The finger joints of a robot hand turn on hardened 3 mm dowels (m6), or ground shafts of that size, in aluminium parts. Each joint needs two plain bearings, one at either side.

- Seat: a reamed 4.5 mm bore, in some places without a lead-in. The thinnest wall that takes one is 2.15 mm thick.
- Beside each seat there is a side gap of 0.75 to 0.8 mm to the next part, which rubs there. It should be nearly filled, so the finger doesn't rattle sideways.
- Load: up to 400 N a joint with knocks, shared by the two bearings.
- Motion: swings of up to 90°, about 145°/s at most, some 500 times a day.
- Lubrication: grease at assembly, none later.
- Quantity: 1,680 a year.

Slow swings under high load suit a greased plain bush better than tiny ball bearings. I turn it from hard phosphor bronze bar, ream it and part it off.

The bush is 2.1 mm long under its flange, so it fits the thinnest wall. The flange adds 0.7 mm, and the pin bears along both. The pressure is 200 N / (3 × 2.8 mm) = 24 MPa, which is moderate for this bronze.

The same flange fills the side gap to 0.1 mm or less. It is 5.6 mm across, takes the side rub, and stops the bush at depth when it is pressed in. The next part then keeps it from creeping out.

The outside is 4.52 mm, for 0.02 mm of press. Pressing closes the bore a little, so it is reamed to 3.05 mm and ends with 0.03 to 0.04 mm of play on the dowel. A chamfer of 0.2 mm guides it into the seat.

The model, in build123d:

```python
"""Joint bush."""

import math
from functools import cache
from typing import NamedTuple
from build123d import *

class Bush(NamedTuple):
    pin: float
    seat: float
    length: float  # under the flange
    flange_d: float
    flange: float


PRESS = 0.02
BUSH_PLAY = 0.05  # of a loose bush; 0.03 to 0.04 is left once it is pressed in and its m6 dowel is through
JOINT_BUSH = Bush(3, 4.5, 2.1, 5.6, 0.7)


def joined(corners):
    """A face from corners (in, middle, out); the middle of a sharp corner is None."""
    edges = []
    for (start, middle, end), following in zip(corners, corners[1:] + corners[:1]):
        if middle is not None:
            edges.append(Edge.make_three_point_arc(start, middle, end))
        if (following[0] - end).length > 1e-6:
            edges.append(Edge.make_line(end, following[0]))
    face = Face(Wire(edges))
    return face if face.normal_at().Z > 0 else -face


def rounded(*points):
    """A polygon through (x, y) or (x, y, corner radius)."""
    corners = []
    for k, point in enumerate(points):
        here, radius = Vector(*point[:2]), point[2] if len(point) > 2 else 0
        back, on = ((Vector(*points[i % len(points)][:2]) - here).normalized() for i in (k - 1, k + 1))
        half = math.acos(back.dot(on)) / 2
        leg = radius / math.tan(half)
        corners.append((here + back * leg, here + (back + on).normalized() * (radius / math.sin(half) - radius) if radius else None, here + on * leg))
    return joined(corners)


def turned(*profile, mode=Mode.ADD):
    """Revolves (radius, z) corners about Z."""
    revolve(Plane.XZ * rounded(*profile), Axis.Z, mode=mode)


@cache
def make_bush(bush):
    """The flange bears at z = 0, and the next piece on the pin keeps it from creeping out."""
    bore, outside, flange, lead = (bush.pin + BUSH_PLAY) / 2, (bush.seat + PRESS) / 2, bush.flange_d / 2, 0.2
    with BuildPart() as part:
        turned((bore, -bush.length), (outside - lead, -bush.length), (outside, lead - bush.length), (outside, 0), (flange, 0), (flange, bush.flange), (bore, bush.flange))
    return part.part


result = make_bush(JOINT_BUSH)
```
